Door skin of a toy car, carried by the robot's right forearm. x from the nose, y outward, z up; mm.

- Forearm: flat face at y 39.2. Sockets of 4.95 along y at (x 112.5, z 17), floor y 34.8, and (108.2, 38), floor y 40; 2.3 × 8 screws come from inside.
- Above the line (70, 39.3)–(135, 44.4) in x, z, the forearm forms the door's top. It has a hook at x 80.1–88.1, lip out to y 43.5, 2.9 to 4.3 below that line, which this piece must hold down.
- A louvred panel on the forearm shows through: (94, 24.8), (99, 34), (134, 41), (134, 24.8). Its base plate, with its face at y 41, reaches up behind the rear of the door's upper edge.
- A side strip on the forearm stands in the door's rear edge: (118.8, 24.6), (121.8, 21.6), (132, 42.9), (129, 42.9).
- Shin: wall at x 71.8–73.3 with a window y 39.7–43.3, z 21.7–24.4. The shin slides 12 forward to part. Folded, the two must lock.
- Front edge: x 73.9 at the bottom to 77.5 at the top.
- Side panel behind the door, on the upper arm: its front edge runs (125.1, 11.2), (125.4, 17), (122.2, 21.6), (132.4, 43). The two move apart, with a seam of 0.4.
- A child pulls the front edge outward with 67 N.

The pull decides this piece: 67 N at x 76 is 32 mm ahead of the upper screw, about 2.2 N m. A flat skin 1.8 thick and 28 high would see some 140 MPa there, so ribs 1.2 thick run lengthwise behind it, tied by two uprights near the front. Most of them rest on the forearm behind the screws and turn the pull into a lever between rib and boss. I estimate 2.7 mm of bending, to be tested.

The two highest ribs follow the upper edge and leave a gap for the hook's lip, with 0.1 play, so the door's top can't lift.

At the front a tab 3.2 × 2.5 with chamfered ends reaches to x 69.4, through the shin's window. It points along the shin's slide, so drawing the leg frees it.

It is white ABS, injection moulded with the outside in the cavity. Ribs, bosses and tab all draw sideways, without slides.

The model, in CadQuery:

```python
"""Right door."""

import math
import cadquery as cq

WALL, RIB = 1.8, 1.5
DRAFT, LEAST_DRAFT = 0.8, 0.6
SEAM = 0.4                  # between panels that move apart
PLAY = 0.1
PILOT_D = 1.9
BOSS_D = 4.8
TAB_X, TAB_Y, TAB_Z = 69.4, (39.9, 43.1), (21.8, 24.3)
FRONT_DOOR_SEAM = [(73.6, 8), (74, 25), (76.8, 36.5), (77.3, 39.6), (74, 47), (74, 55)]
SILL_Z = 11.8
DOOR_CREASE = ((70, 39.3), (135, 44.4))
DOOR_ROWS = [
    (72, (48, 46), (47.8, 36.2), (46, 19), (46.6, 16.7), (45.3, 10)),
    (84, (48.1, 46), (47.9, 37.3), (44.6, 23), (46.6, 17), (45.2, 10)),
    (97, (48.2, 46), (47.8, 37), (43.6, 24), (46.6, 17.2), (45.2, 10)),
    (115, (48.1, 46), (47.6, 38.4), (43.2, 24), (46.6, 17.4), (45.2, 10)),
    (133, (47.9, 46), (47.4, 40.8), (43.2, 24), (46.6, 17.5), (45.2, 10))]
REAR_DOOR_SEAM = [(124.9, 8), (125.4, 17), (122.2, 21.6), (132.4, 43), (126.2, 50.7)]
DOOR_BAND = [(70, 33.3), (92.8, 38.3), (100, 32), (135, 32), (135, 50), (70, 50)]       # lies a step behind the door's panel
DOOR_RIB, DOOR_STILES = 1.2, (78.5, 88.5)
DOOR_RIBS, DOOR_TOP_RIBS = ((12.6, 123.5), (16.4, 123.5), (22, 117.5)), ((2.8, 126), (5.6, 107))       # z, or drop from the crease, and rear end
VENT = [(94, 24.8), (99, 34), (134, 41), (134, 24.8)]
VENT_Y = 41
STRIP = [(118.8, 24.6), (121.8, 21.6), (132, 42.9), (129, 42.9)]
FOREARM_Y = (27.3, 33.3, 39.2)
DOOR_SCREW = (112.5, 17)
DOOR_TOP_SCREW, DOOR_TOP_SEAT = (108.2, 38), 40


def outline(points, level, inset=0):
    """A closed wire through points (x, z) at y = level, moved in by inset."""
    flat = [cq.Vector(*p) for p in points]
    hand = math.copysign(1, sum(a.cross(b).z for a, b in zip(flat, flat[1:] + flat[:1])))
    corners = []
    for k, p in enumerate(flat):
        a, b = (p - flat[k - 1]).normalized(), (flat[(k + 1) % len(flat)] - p).normalized()
        shift = hand * inset / (1 + a.dot(b))
        corners.append(cq.Vector(p.x - (a.y + b.y) * shift, level, p.y + (a.x + b.x) * shift))
    return cq.Wire.makePolygon(corners, close=True)


def lean(depth, draft=DRAFT):
    return abs(depth) * math.tan(math.radians(draft))


def prism(points, start, end, draft=LEAST_DRAFT, inset=0):
    """A sketch at y = start, extruded to end: it narrows by draft (grows, if negative)."""
    wires = [outline(points, start, inset), outline(points, end, inset + lean(end - start, draft))]
    return cq.Workplane(obj=cq.Solid.makeLoft(wires, True))


def post(at, d, start, end, draft):
    """A round post or bore along y, d across at start."""
    x, z = at
    return cq.Workplane(obj=cq.Solid.makeCone(
        d / 2, d / 2 - lean(end - start, draft), end - start, cq.Vector(x, start, z), cq.Vector(0, 1, 0)))


def rect(u0, u1, v0, v1):
    return [(u0, v0), (u1, v0), (u1, v1), (u0, v1)]


def shifted(points, du=0, dv=0):
    return [(u + du, v + dv) for u, v in points]


def door_skin(inset=0, floor=20):
    """The solid inside the door's skin, lofted through its rows and sunk by inset."""
    grid, wires = [[cq.Vector(*p) for p in row[1:]] for row in DOOR_ROWS], []
    for i, row in enumerate(grid):
        before, after = max(i - 1, 0), min(i + 1, len(grid) - 1)
        normals = [cq.Vector(a.y - b.y, b.x - a.x).normalized() for a, b in zip(row, row[1:])]
        x, points = DOOR_ROWS[i][0], []
        for k, p in enumerate(row):
            a, b = normals[max(k - 1, 0)], normals[min(k, len(normals) - 1)]
            slope = (grid[after][k] - grid[before][k]).dot((a + b).normalized()) / (DOOR_ROWS[after][0] - DOOR_ROWS[before][0])
            p = p - (a + b) * (inset * math.hypot(1, slope) / (1 + a.dot(b)))
            points.append(cq.Vector(x, p.x, p.y))
        foot = [cq.Vector(x, floor - inset, p.z) for p in (points[-1], points[0])]
        wires.append(cq.Wire.makePolygon(points + foot, close=True))
    return cq.Workplane(obj=cq.Solid.makeLoft(wires))


def rib(points, top, root):
    """A rib that thickens from its top to its root."""
    return prism(points, top, root, -LEAST_DRAFT)


def screw_pilot(at, seam, root):
    return post(at, PILOT_D, seam - 1, root - 0.2, 0.55)


def boss(at, seam, root, under=None):
    """A screw boss from the shell at root to the seam.
    Under a sloping skin."""
    stem = post(at, BOSS_D, seam, root + (6 if under else 0.6), -DRAFT)
    return stem.intersect(under) if under else stem


def door_crease(x, rise=0):
    (x0, z0), (x1, z1) = DOOR_CREASE
    return x, z0 + (z1 - z0) * (x - x0) / (x1 - x0) + rise


view = [*shifted(FRONT_DOOR_SEAM[:0:-1], SEAM / 2), (73.9, SILL_Z), (124.7, SILL_Z), *shifted(REAR_DOOR_SEAM[1:], -SEAM), (120, 55)]
strip_notch = [STRIP[0], *shifted(STRIP[1:2], 1, -1), (140, 46), (130.5, 46)]
(y0, y1), (z0, z1), lead = TAB_Y, TAB_Z, 0.7
tab_plan = [(TAB_X, y0 + lead), (TAB_X + lead, y0), (77, y0), (81.2, 44.1), (74.3, 45.3), (74.3, y1 + 0.5), (TAB_X + lead + 0.5, y1 + 0.5), (TAB_X, y1 - lead)]
tab_side = [(TAB_X - 0.1, z0 + lead), (TAB_X + 2 * lead, z0), (85, z0), (85, z1), (TAB_X + 2 * lead, z1), (TAB_X - 0.1, z1 - lead)]
tab = cq.Workplane("XY", origin=(0, 0, 10)).polyline(tab_plan).close().extrude(20).intersect(prism(tab_side, 46, 39))

seat_y, front = FOREARM_Y[2] + 0.05, DOOR_STILES[0] + 0.2
ribs = [rib(rect(front, end, z, z + DOOR_RIB), seat_y, 48) for z, end in DOOR_RIBS]
ribs += [rib([door_crease(x, rise) for x, rise in rect(front, end, -drop, DOOR_RIB - drop)], VENT_Y + 0.05, 48) for drop, end in DOOR_TOP_RIBS]
ribs += [rib(rect(x, x + DOOR_RIB, DOOR_RIBS[0][0] + 0.3, door_crease(x, -2)[1]), VENT_Y + 0.3, 48) for x in DOOR_STILES]
rib_skin = door_skin(1)
ribs = cq.Workplane().newObject([solid.intersect(rib_skin).val() for solid in ribs])

result = (
    door_skin().intersect(prism(view, 50, 40))
    .cut(door_skin(WALL))
    .cut(prism(DOOR_BAND, 50, 44).cut(door_skin(0.4)))
    .union(ribs)        # four of the lengthwise ones bear on the forearm behind both screws
    .union(boss(DOOR_TOP_SCREW, DOOR_TOP_SEAT, 46.3, under=door_skin(0.9)))
    .cut(prism([*DOOR_CREASE, (135, 60), (70, 60)], 39.8, 50, inset=-PLAY))
    .cut(prism(VENT, 39.8, 50, inset=-PLAY))
    .cut(prism(strip_notch, 40, 50, inset=-2 * PLAY))
    .union(tab)         # drawing the legs out frees this tab
    .cut(prism(rect(60, 74.45, z0 - 0.6, z1 + 0.6), 50, y1))
    .union(boss(DOOR_SCREW, FOREARM_Y[1] + RIB, 44.6))
    .cut(screw_pilot(DOOR_SCREW, FOREARM_Y[1] + RIB, 44.6))
    .cut(screw_pilot(DOOR_TOP_SCREW, DOOR_TOP_SEAT, 46.3))
)
```
